- Holds one row of five free-turning rollers round a wheel of 150 mm diameter. Two rows, turned by 36 degrees, make a wheel.
- Datum: the axle, and the wheel's middle plane.
- Rollers: barrels 32 in diameter and 54 long, 72 degrees apart. Their axes lie across the spokes, 59 from the axle and 18 from the middle plane.
- Each has a brass bush 55.6 long that turns with it on a fixed steel pin, 5.96 x 68. An M4 button screw closes each end of the pin.
- Hub: 77.9 in diameter, with a flange of 98 whose face is 4 from the middle plane. Five M4 screws on a circle of 90 hold the row; on the outer row sits a cap 102 across, 35 from the middle plane.
- Load: 730 N from the floor on one roller, up to 18 degrees of rim from its middle, where it also pushes 226 N along the pin. The drive adds up to 187 N along the pin.
- Dry, indoors. 80 a year.

The brass bushes rub against this part without grease, so it is acetal. A disc is turned first, then five pockets and five notches are milled, which leaves a star of forked arms.

The pockets are 56 wide, 0.4 more than the bushes. Their floors lie 42 from the axle, 1 mm under the barrel, and the 78 bore leaves 3 mm of web there. The lugs are 6 thick, so their outer faces lie flush with the pins' ends, and the notches give the screws room.

Near a roller's end one lug takes most of the load. Even all 730 N on 6 x 6 mm would be 20 MPa. The push along the pin bends a lug over 12 mm: 413 x 12.2 on 174 mm³ is 29 MPa, if one lug takes it alone.

The pin holes are reamed to 6 in line. The outside is 144, which clears the floor by 3 mm.

CAD program (CadQuery, mm):

```python
"""Carrier. A star with five forked arms; two of them, back to back, make a wheel."""

from math import radians, sin, tan
import cadquery as cq

WHEEL_D = 150
CLEAR = {2.5: 2.9, 3: 3.4, 4: 4.5, 5: 5.5, 6: 6.6, 8: 9}  # ISO 273 clearance holes
LEAD_IN = 0.5
ROLLERS, ROW_Z = 5, 18
ROLLER_PITCH = 360 / ROLLERS
ROLLER_D = 32
PIN_R = (WHEEL_D - ROLLER_D) / 2  # from the axle to a roller's pin
PIN_HOLE = 6
LUG_IN, LUG_OUT = 28, 34  # a lug's faces, from the roller's middle
CARRIER_D, CARRIER_FACE, CARRIER_BORE, CARRIER_CORNER_R, CARRIER_RIM = 144, 35, 78, 4.5, 14
CARRIER_BACK_D, POCKET_GAP, POCKET_RISE = 120, 1, 2.5
WHEEL_PCD = 90
CAP_D = 102
CAP_DOME_R = 80
HUB_FLANGE_HALF = 4


def carrier_blank():
    return (
        cq.Workplane("XZ")
        .moveTo(CARRIER_BORE / 2, CARRIER_FACE)
        .lineTo(CARRIER_BORE / 2, HUB_FLANGE_HALF + 2 * LEAD_IN)
        .lineTo(CARRIER_BORE / 2 + 2 * LEAD_IN, HUB_FLANGE_HALF)
        .lineTo(CARRIER_BACK_D / 2, HUB_FLANGE_HALF)
        .lineTo(CARRIER_D / 2, ROW_Z - CARRIER_RIM / 2)
        .lineTo(CARRIER_D / 2, ROW_Z + CARRIER_RIM / 2)
        .radiusArc((CAP_D / 2, CARRIER_FACE), -CAP_DOME_R)
        .close()
        .revolve(360, (0, 0), (0, 1))
    )


def roller_pocket():
    """The room for the roller that lies across the +x axis."""
    floor, outside = PIN_R - ROLLER_D / 2 - POCKET_GAP, WHEEL_D / 2 + 2
    return (
        cq.Workplane("XY")
        .moveTo(floor + POCKET_RISE, -LUG_IN)
        .threePointArc((floor, 0), (floor + POCKET_RISE, LUG_IN))
        .lineTo(outside, LUG_IN)
        .lineTo(outside, -LUG_IN)
        .close()
        .extrude(CARRIER_FACE)
        .edges("|Z")
        .edges("<X")
        .fillet(CARRIER_CORNER_R)
    )


def fork_notch():
    """The gap between two lugs, about the +x axis, where the pins' screws lie."""
    half = radians(ROLLER_PITCH / 2)
    root, outside = LUG_OUT / sin(half), WHEEL_D / 2 + 2
    return (
        cq.Workplane("XY")
        .moveTo(root, 0)
        .lineTo(outside, (root - outside) * tan(half))
        .lineTo(outside, (outside - root) * tan(half))
        .close()
        .extrude(CARRIER_FACE)
        .edges("|Z")
        .edges("<X")
        .fillet(CARRIER_CORNER_R)
    )


carrier = carrier_blank()
pocket, notch = roller_pocket(), fork_notch()
pin = (
    cq.Workplane("XZ", origin=(PIN_R, 0, ROW_Z))
    .circle(PIN_HOLE / 2)
    .extrude(LUG_OUT + 0.5, both=True)
)
for i in range(ROLLERS):
    angle = i * ROLLER_PITCH
    carrier = (
        carrier.cut(pocket.rotate((0, 0, 0), (0, 0, 1), angle))
        .cut(notch.rotate((0, 0, 0), (0, 0, 1), angle + ROLLER_PITCH / 2))
        .cut(pin.rotate((0, 0, 0), (0, 0, 1), angle))
    )

screw_holes = (
    cq.Workplane("XY")
    .polarArray(WHEEL_PCD / 2, ROLLER_PITCH / 2, 360, ROLLERS)
    .circle(CLEAR[4] / 2)
    .extrude(CARRIER_FACE + 1)
)

result = carrier.cut(screw_holes)
```
